Covers close both sides of a robot's upper arm over a flat bus lead, 600 a year in all, and a technician takes them off for repairs. With x from the shoulder axis and heights from the arm's side face, which is 31.2 mm deep from x = 21 to 58 and narrows to 23 at x = 12 and to 28.4 at x = 74, 5 mm posts stand 5.8 mm high on the centre line at x = 13.5 and 61.5, with 1.6 mm pilot holes 7.8 mm deep, and their distance varies by up to 0.33 mm between prints. The face's upper and lower edges have notches at x = 24 and 49, each 4.4 mm wide, 2.7 deep and 1.4 high; the lead and its clip need 4 mm of height, the lead passes out at both ends, and the next link moves beyond x = 75.

I make the outline symmetric about the arm's centre line, so the same piece turned over fits the other side and there is one spare instead of two.

It is a faceted PLA shell with 1.6 mm walls, 9.4 mm high, printed on its 8 mm wide crest without supports. A brim holds that narrow strip to the bed.

Two round seats would jam when the posts' distance scatters. The first boss therefore has a round 5.2 mm seat that locates the cover. The second is a slot 6 mm long that only stops it turning, and its screw hole is slotted too. Two M2 x 8 screws, sunk into the crest, take 6.4 mm of thread in the posts.

Between the screws the long skirts could be pressed inward by a hand. Four tabs, 4 mm wide and 1.2 thick, sit in the edge notches and stop that. The ends are open for the lead.

The part in CadQuery (millimetres):

```python
"""Upper arm cover, where it sits on the arm.

x runs from the shoulder axis, y from the arm's middle plane and z from the centre line; the arm's side face is at y = 22.
"""

import math
import cadquery as cq

SIDES = (1, -1)
FAR = 120  # a cut that runs right through
M2_CLEAR = 2.4
M2_BORE = 4.4
ROOM = 0.2
LINK_Y, LINK_Z = 22, 15.6  # half width and half depth
POST_D = 5
POST_Y = 27.8
CREST_Y, CREST_Z, COVER_WALL, COVER_LIP = 31.4, 4, 1.6, 0.6
BOSS_D, BOSS_Y, COVER_SEAT = 7.4, 27, 29.4
BOSS_SLOT = 0.8  # a cover's second seat and screw hole are so much longer than wide
UPPER_COVER = [(0.5, 8.5), (3.5, LINK_Z), (56, LINK_Z), (66, 14), (74, 11)]
UPPER_COVER_END = (66.5, 75)  # at the crest and at the skirt
UPPER_POSTS = (13.5, 61.5)
TABS_X, TAB_W, TAB_L, TAB_T = (24, 49), 4, 2.5, 1.2


def both_sides(half):
    """An outline that is symmetric about its first axis."""
    return [*half, *((u, -v) for u, v in reversed(half))]


def across(outline):
    """An outline in y and z, extruded right through along x."""
    return cq.Workplane("YZ").polyline(outline).close().extrude(FAR, both=True)


def cover_section(skirt, depth, wall=0):
    """A cover's faceted section in y and z; with a wall, the room under it."""
    slope = (CREST_Y - skirt - COVER_LIP) / (depth - CREST_Z)
    if not wall:
        return both_sides([(skirt, depth), (skirt + COVER_LIP, depth), (CREST_Y, CREST_Z)])
    drop = wall * math.hypot(1, slope)
    return both_sides([(skirt, depth - (drop - COVER_LIP) / slope), (CREST_Y - wall, CREST_Z - (drop - wall) / slope)])


def cover_bosses(d, y0, y1):
    """The first boss locates a cover on its post; the second is slotted toward the first, and only keeps the cover from turning."""
    first, second = UPPER_POSTS
    return (
        cq.Workplane("XZ", origin=(0, y1, 0))
        .moveTo(first, 0)
        .circle(d / 2)
        .moveTo(second, 0)
        .slot2D(d + BOSS_SLOT, d)
        .extrude(y1 - y0)
    )


outline = cq.Workplane("XZ", origin=(0, FAR, 0)).polyline(both_sides(UPPER_COVER)).close().extrude(FAR)

end = (
    cq.Workplane("XY")
    .polyline([(UPPER_COVER_END[0], CREST_Y), (UPPER_COVER_END[1], LINK_Y), (FAR, LINK_Y), (FAR, CREST_Y)])
    .close()
    .extrude(FAR, both=True)
)

screw_bores = (
    cq.Workplane("XZ", origin=(0, CREST_Y, 0))
    .pushPoints([(x, 0) for x in UPPER_POSTS])
    .circle(M2_BORE / 2)
    .extrude(CREST_Y - COVER_SEAT)
)

# The tabs on both skirts of an upper arm cover
tabs = (
    cq.Workplane("XZ", origin=(0, LINK_Y, 0))
    .pushPoints([(x, t * (LINK_Z - TAB_T / 2)) for x in TABS_X for t in SIDES])
    .rect(TAB_W, TAB_T)
    .extrude(TAB_L)
)

cover = (
    across(cover_section(LINK_Y, LINK_Z))
    .cut(across(cover_section(LINK_Y, LINK_Z, COVER_WALL)))
    .intersect(outline)
    .cut(end)
    .union(cover_bosses(BOSS_D, BOSS_Y, CREST_Y - COVER_WALL / 2))
    .cut(cover_bosses(POST_D + ROOM, BOSS_Y, POST_Y))
    .cut(cover_bosses(M2_CLEAR, POST_Y, COVER_SEAT))
    .cut(screw_bores)
    .union(tabs)
)

result = cover
```
